- Carries one end of a pool robot's fixed rear axle in the frame, and serves as the pivot for a brush arm.
- Datum: the axle's line, with x measured outward from the robot's middle.
- Axle: 20 mm bright bar. It must not slide or turn. An M6 tensioning screw crosses it at x 145.
- Frame plate: x 180 to 186, with a slot 44.3 mm high that lets the axle shift 4 mm along the travel. Four matching slots for M5 lie on a 32 mm radius at 45°. Keys come from outside.
- Arm bearing: bore 44.2 mm, from x 186.3 to 197. A washer on the axle starts at x 201.3.
- Inside the frame a sheet flange stands 41.5 mm behind the axle's middle position. A sheet tab against the plate, from 11.5 mm behind that position on, reaches down to 37.5 mm above the axle's line.
- Load: 580 N across the axle at x 240, from track tension and dry weight.
- Wet, chlorinated; 300 a year.

The hub has to clamp at any point of the 4 mm adjustment and still give the arm a round pivot. One turned piece does both.

A 44 mm nose passes through the frame's slot with 0.3 mm of play and runs on to x 197, so the arm's bearing turns on the same diameter. Behind the plate a 74 mm flange, 12 mm thick, has four M5 threads for screws from outside. At the end of the adjustment its edge is still 2.5 mm from the sheet flange and 1.7 mm from the corner of the tab.

The bore is 20.06 mm and runs from x 152 to 197. The load hangs 65.5 mm out from the middle of those 45 mm. Even if this hub alone holds it, the bore's edge sees 580 / (20 × 45) + 6 × 580 × 65.5 / (20 × 45²) = 6 MPa. The inner end is a 36 mm collar that stops short of the tensioning screw. A radial M6 set screw at x 159 holds the axle.

Aluminium 6061, anodised, is light and hard enough on the surface for a slow plastic bearing. The hub is turned from both ends, then tapped.

The part in CadQuery (millimetres):

```python
"""Idler hub. Its z is the brief's x, outward from the robot's middle; its own x points up."""

import cadquery as cq

FRAME_X = 180
NOSE_D = 44
NOSE_END = 197
IDLER_HUB = [(10.03, 152), (18, 152), (18, 168), (37, 168), (37, FRAME_X), (NOSE_D / 2, FRAME_X), (NOSE_D / 2, NOSE_END), (10.03, NOSE_END)]
IDLER_SET_Z = 159


def make_idler_hub():
    hub = cq.Workplane("XZ").polyline(IDLER_HUB).close().revolve(360, (0, 0, 0), (0, 1, 0))
    hub = hub.faces("<Z").edges("%CIRCLE").chamfer(0.5)
    hub = hub.edges(cq.selectors.RadiusNthSelector(-1)).chamfer(0.5)
    hub = hub.faces(">Z").edges(cq.selectors.RadiusNthSelector(0)).chamfer(0.5)
    hub = hub.faces(">Z").edges(cq.selectors.RadiusNthSelector(-1)).chamfer(0.8)

    neck_bolts = cq.Workplane("XY", origin=(0, 0, FRAME_X)).polarArray(32, 45, 360, 4).circle(5 / 2).extrude(-12)
    set_screw = cq.Workplane("YZ", origin=(18, 0, IDLER_SET_Z)).circle(6 / 2).extrude(-10)
    return hub.cut(neck_bolts).cut(set_screw)


result = make_idler_hub()
```
